Two parallel beams under a drone's 4 mm laminate deck carry the bending when someone lifts the aircraft by one end. Measure from the beam's front end, with the deck's underside as its top. M4 screws come down through the deck 126, 435 and 466 mm back. The deck's front edge is 86 mm back. An M4 screw enters the front end lengthwise, 7.5 mm below the deck, and holds the handle's tie. Lifting puts 100 N on each beam, 78 mm ahead of its front end. A computer leaves 24 mm of height below the deck, and the nearest opening in the deck begins 6 mm beside the screws' line. Every gram costs flying time. Yearly need: 120.

The largest moment is at the deck's edge: 100 N x 164 mm = 16.4 N m. A flat bar on edge suits that, so the spar is laser-cut from 8 mm 6061 plate, 15 mm deep and 474 mm long. The holes in its edge and end are then drilled and tapped in a jig. Eight millimetres leaves 2 mm beside each M4 thread.

The middle of the depth does little in bending, so seven slots, 7 mm high, are cut along it. They take out about 50 g of 154 g and cost only a tenth of the section's strength. The slotted section sees 61 MPa against a yield of some 270 MPa, which leaves room for local bending of the strips beside the slots. One slot crosses the deck's edge, where the deck presses on its upper strip; that place is to be tested. The slots stop short of every screw, where the thread needs solid metal.

The model, in OpenSCAD:

```openscad
// Spar. Runs under the deck from handle to handle, and takes their bending; x runs toward the nose.
// The front end lies at x = 251, and the deck's underside at y = 0.

$fn = 96;

PITCH = 0.7;
RUN_OUT = 3;  // pitches of drilled hole under a blind thread
DECK_TAIL = -224;
HANDLE_Y = 256;
SPAR_T = 8;
SPAR_H = 15;
SPAR_SLOT = 7;
SPAR_BAYS = 5;
EYE_T = 5;
NOSE_Y = 145;
TEE_Y = -175;
TEE_BAR = 18;
eps = 0.01;

TEE_POINTS = [TEE_Y - TEE_BAR / 2, DECK_TAIL + 9];
SPAR_NOSE = HANDLE_Y - EYE_T;
SPAR_TAIL = DECK_TAIL + 1;
screw = NOSE_Y - 20;

// Blind threaded hole, going up from z = 0
module blind(d, depth) {
    r = d / 2;
    core = r - PITCH / 2;
    floor_z = depth + RUN_OUT * PITCH;
    rotate_extrude()
        polygon([[0, -eps], [r, -eps], [r, depth], [core, depth],
                 [core, floor_z], [0, floor_z + 0.6 * core]]);
}

module slot(length, width) {
    hull()
        for (s = [1, -1])
            translate([s * (length - width) / 2, 0])
                circle(d = width);
}

// Row of slots, one in the middle of each bay
module slots(start, end, bays) {
    bay = (end - start) / bays;
    for (i = [0 : bays - 1])
        translate([start + (i + 0.5) * bay, -SPAR_H / 2])
            slot(bay - 8, SPAR_SLOT);
}

module spar() {
    difference() {
        linear_extrude(SPAR_T)
            difference() {
                translate([SPAR_TAIL, -SPAR_H])
                    offset(r = 2) offset(delta = -2)
                        square([SPAR_NOSE - SPAR_TAIL, SPAR_H]);
                slots(TEE_POINTS[0] + 6, screw - 6, SPAR_BAYS);
                slots(screw + 6, SPAR_NOSE - 16, 2);
            }

        for (x = [TEE_POINTS[0], TEE_POINTS[1], screw])
            translate([x, 0, SPAR_T / 2])
                rotate([90, 0, 0])
                    blind(4, 10);

        translate([SPAR_NOSE, -SPAR_H / 2, SPAR_T / 2])
            rotate([0, -90, 0])
                blind(4, 12);
    }
}

spar();
```
